An upright 50 mm pipe beside a skimmer's body is turned by hand through half a turn to set the water level. This bracket guides it, shows its setting and stops it at both ends. Take the pipe's axis and the bracket's underside as datum. The body is a 250 mm cylinder with its axis 177 mm away toward +Y. Two M6 screws come radially out of it, 4 degrees either side of the centre line and 5 mm up, and reach 15 mm beyond the wall. A 6 mm pin stands 3 mm out of the pipe, centred 1 mm up, and must swing from 30 to 210 degrees, yet let the pipe lift out. A line on the pipe, just above the bracket, shows the setting and swings with the pin from 180 to 360 degrees. An M6 thumb screw clamps the pipe from +X, 5 mm up. A 6 mm ozone tube is also held. A pull on the pipe loads the bracket with 220 N away from the body. Salt spray; 300 a year.

I rout the holder from 10 mm white PVC sheet, with a 50.4 mm bore so that the pipe turns freely. Its back follows the body's 125 mm radius and spreads to 86 mm for cement. Two blind M6 threads, 17 mm deep, take the screws.

The pin runs in a race 5 mm deep in the underside. The race's straight side stops it after exactly 180 degrees, and an 8 mm keyway toward the body lets it through when the pipe is lifted.

Round the pipe 12.3 mm of wall remains. It gives the thumb screw its thread, and beside that hole 49 mm² still carries half the pull, at 2.2 MPa of direct tension. The pull also bends the ring. Taken as a free ring of 31.4 mm mean radius, it bears 0.18 × 220 × 31.4 = 1240 N·mm there, which on 4 × 12.3² / 6 = 101 mm³ adds 12 MPa. That makes some 15 MPa in all, against about 50 MPa at which PVC sheet yields. Eleven marks, 15 degrees apart, are engraved on top. The ozone tube has a 6.3 mm hole, with a second one of the same size near it.

The part in FreeCAD (millimetres):

```python
"""Pipe holder. About the pipe's axis; the body lies toward +Y."""

import math

import FreeCAD as App
import Part
from FreeCAD import Vector

PLATE_T = 10
EDGE_R = 1.5
NIPPLE_PLAY = 0.3
BODY_D = 250
M6 = 6
M6_PITCH = 1
PIPE_D = 50
PIPE_Y = -177
PIPE_PLAY = 0.4
PIPE_OPEN = 70
PIPE_SHUT = -110
HOLDER_R = 37.5
HOLDER_HALF = 43
HOLDER_WAIST = 15
HOLDER_SCREW_ANGLES, HOLDER_TAP = (266, 274), 17
STOP_D = 6
STOP_ANGLE = 140
RACE_R, RACE_DEPTH, KEYWAY_W, KEYWAY_R, KEYWAY_ANGLE = 31, 5, 8, 30, 90
TICKS, TICK_STEP, TICK_FROM, TICK_L, TICK_W, TICK_DEPTH = 11, 15, 27, 4.5, 1, 0.5
OZONE_D = 6
OZONE_AT = (-27, 27)
GUIDE_AT = (-19, 38)

ORIGIN = Vector(0, 0, 0)
Z_AXIS = Vector(0, 0, 1)


def arc(a, b, c):
    return Part.Arc(a, b, c).toShape()


def line(a, b):
    return Part.LineSegment(a, b).toShape()


def prism(edges, height):
    return Part.Face(Part.Wire(edges)).extrude(Vector(0, 0, height))


def upright_edges(shape):
    return [e for e in shape.Edges if e.BoundBox.ZLength > 1]


def tapped(d, pitch, depth):
    """A blind thread toward -Z, with its core hole two pitches deeper."""
    core, floor = (d - pitch) / 2, -depth - 2 * pitch
    thread = Part.makeCylinder(d / 2, depth, Vector(0, 0, -depth))
    core_hole = Part.makeCylinder(core, 2 * pitch, Vector(0, 0, floor))
    point = Part.makeCone(0, core, 0.6 * core, Vector(0, 0, floor - 0.6 * core))
    return thread.multiFuse([core_hole, point])


def stop_race():
    """The recess under the holder in which the stop pin swings from shut to open."""
    x = -STOP_D / 2
    y = (RACE_R ** 2 - x ** 2) ** 0.5
    start, end = Vector(x, -y, 0), Vector(x, y, 0)
    race = prism([arc(start, Vector(RACE_R, 0, 0), end), line(end, start)], RACE_DEPTH)
    race = race.makeFillet(STOP_D / 2, upright_edges(race))
    return race.rotated(ORIGIN, Z_AXIS, STOP_ANGLE + (PIPE_OPEN + PIPE_SHUT) / 2)


def stop_keyway():
    """The pin passes here when the pipe is lifted out."""
    keyway = Part.makeBox(2 * KEYWAY_W, KEYWAY_W, PLATE_T, Vector(KEYWAY_R - 2 * KEYWAY_W, -KEYWAY_W / 2, 0))
    keyway = keyway.makeFillet(STOP_D / 2, upright_edges(keyway))
    return keyway.rotated(ORIGIN, Z_AXIS, KEYWAY_ANGLE)


def screw_place(angle):
    """A place 1 mm inside the body's rim, its z axis toward the body's axis."""
    c, s = math.cos(math.radians(angle)), math.sin(math.radians(angle))
    r = BODY_D / 2 - 1
    return App.Placement(Vector(r * c, r * s - PIPE_Y, PLATE_T / 2), App.Rotation(Z_AXIS, Vector(-c, -s, 0)))


tip = Vector(HOLDER_HALF, -PIPE_Y - (BODY_D ** 2 / 4 - HOLDER_HALF ** 2) ** 0.5, 0)

# the flanks leave the straight sides tangentially and end at the tips
dx, dy = tip.x - HOLDER_R, tip.y - HOLDER_WAIST
flank_r = (dx ** 2 + dy ** 2) / (2 * dx)
half_turn = math.atan2(dx, dy)
flank = Vector(HOLDER_R + flank_r * (1 - math.cos(half_turn)), HOLDER_WAIST + flank_r * math.sin(half_turn), 0)

right, right_waist = Vector(HOLDER_R, 0, 0), Vector(HOLDER_R, HOLDER_WAIST, 0)
left, left_waist = Vector(-HOLDER_R, 0, 0), Vector(-HOLDER_R, HOLDER_WAIST, 0)
left_tip = Vector(-tip.x, tip.y, 0)

body = prism(
    [
        arc(left, Vector(0, -HOLDER_R, 0), right),
        line(right, right_waist),
        arc(right_waist, flank, tip),
        arc(tip, Vector(0, -PIPE_Y - BODY_D / 2, 0), left_tip),
        arc(left_tip, Vector(-flank.x, flank.y, 0), left_waist),
        line(left_waist, left),
    ],
    PLATE_T,
)
top_edges = [e for e in body.Edges if e.CenterOfMass.z > PLATE_T - 0.01]
top_edges.sort(key=lambda e: e.CenterOfMass.y)
body = body.makeFillet(EDGE_R, top_edges[:-1])  # the cemented face keeps its full height

body = body.cut(Part.makeCylinder((PIPE_D + PIPE_PLAY) / 2, PLATE_T))
for at in (OZONE_AT, GUIDE_AT):
    body = body.cut(Part.makeCylinder((OZONE_D + NIPPLE_PLAY) / 2, PLATE_T, Vector(at[0], at[1], 0)))
body = body.cut(stop_keyway()).cut(stop_race())

x1, x2, r, z = TICK_FROM, TICK_FROM + TICK_L, TICK_W / 2, PLATE_T - TICK_DEPTH
tick = prism(
    [
        line(Vector(x1, -r, z), Vector(x2, -r, z)),
        arc(Vector(x2, -r, z), Vector(x2 + r, 0, z), Vector(x2, r, z)),
        line(Vector(x2, r, z), Vector(x1, r, z)),
        arc(Vector(x1, r, z), Vector(x1 - r, 0, z), Vector(x1, -r, z)),
    ],
    TICK_DEPTH,
)
for i in range(TICKS):
    body = body.cut(tick.rotated(ORIGIN, Z_AXIS, 270 + (i - TICKS // 2) * TICK_STEP))

body = body.cut(Part.makeCylinder(M6 / 2, PIPE_D, Vector(0, 0, PLATE_T / 2), Vector(1, 0, 0)))

screw_hole = tapped(M6, M6_PITCH, HOLDER_TAP + 1)
for angle in HOLDER_SCREW_ANGLES:
    screw_hole.Placement = screw_place(angle)
    body = body.cut(screw_hole)

result = body.removeSplitter()
Part.show(result)
```
